The two modules of a 38 g walking robot need a passive, springy link. Datum: midway between them, x across, y along, z up. Their flat end walls stand at y ±14 mm. From each a soft plug, 7.0 mm square and 5 mm long, points to the middle, centred on the y axis. Each plug has two upright holes at x ±1.7 mm, 2.6 mm from its wall, for 1.6 mm steel pins that also hold the link.

While walking, a module stands on one foot and twists the link with 6.1 N mm; keep that to about 6°, or the other foot drags. When handled, the link has to allow 25° sideways, 15° up and down and 20° in twist, then spring back straight. The walls are thin film: load them with no more than about 50 N mm sideways and 25 N mm up and down. A cable hangs on the left, beyond x −9 mm. Indoor use, 20 a year.

The three motions and the return spring can all come from one piece of rubber, so I cast the link straight in PDMS silicone, Shore 55 A. For 20 a year a simple mould with a square core for each socket and a core pin for each hole will do.

The web decides the behaviour. It is 14 mm long and 9 mm high, 9 mm wide at the waist and 12 mm at the roots. I estimate 59 N mm/rad in twist, so 6.1 N mm turns it 0.10 rad, or 6°. At an estimated 115 N mm/rad sideways, 25° loads the wall with 50 N mm. At 96 up and down, 15° gives 25 N mm. Both are at the limit, and want a test.

The end blocks are 13 mm square and 7 mm long, which spreads the load on the film and stays clear of the cable. Their sockets are 6.8 mm square, to grip the plugs. The 1.4 mm pin holes lie 2.75 mm from the wall, 0.15 mm further than the plugs', so the pins draw each block against it.

CAD program (CadQuery, mm):

```python
"""Backbone. A straight, waisted web between two socketed blocks."""

import cadquery as cq

BOSS_L = 5.0
SOCKET_W = 6.8
BLOCK_W, BLOCK_L, BLOCK_R = 13.0, 7.0, 0.4
WEB_L, WEB_H, WEB_WAIST, WEB_ROOT = 14.0, 9.0, 9.0, 12.0
SPINE_HOLE_D, SPINE_PIN_X, SPINE_PIN_Y = 1.4, 1.7, 2.6
SPINE_DRAW = 0.15  # a block's holes lie so much further from the wall than the plug's: the pins draw it tight against the wall
SIDES = (-1, 1)
SPINE_END = WEB_L / 2 + BLOCK_L  # the two walls' faces, at -y and +y

blocks = (
    cq.Workplane("XY")
    .pushPoints([(0, s * (SPINE_END - BLOCK_L / 2)) for s in SIDES])
    .box(BLOCK_W, BLOCK_L, BLOCK_W)
    .edges("|Y")
    .fillet(BLOCK_R)
)

web = (
    cq.Workplane("XY")
    .moveTo(-WEB_ROOT / 2, -WEB_L / 2)
    .lineTo(WEB_ROOT / 2, -WEB_L / 2)
    .threePointArc((WEB_WAIST / 2, 0), (WEB_ROOT / 2, WEB_L / 2))
    .lineTo(-WEB_ROOT / 2, WEB_L / 2)
    .threePointArc((-WEB_WAIST / 2, 0), (-WEB_ROOT / 2, -WEB_L / 2))
    .close()
    .extrude(WEB_H / 2, both=True)
)

sockets = (
    cq.Workplane("XY")
    .pushPoints([(0, s * (SPINE_END - BOSS_L / 2)) for s in SIDES])
    .box(SOCKET_W, BOSS_L, SOCKET_W)
)

pin_holes = (
    cq.Workplane("XY")
    .rarray(2 * SPINE_PIN_X, 2 * (SPINE_END - SPINE_PIN_Y - SPINE_DRAW), 2, 2)
    .circle(SPINE_HOLE_D / 2)
    .extrude(BLOCK_W, both=True)
)

result = blocks.union(web).cut(sockets).cut(pin_holes)
```
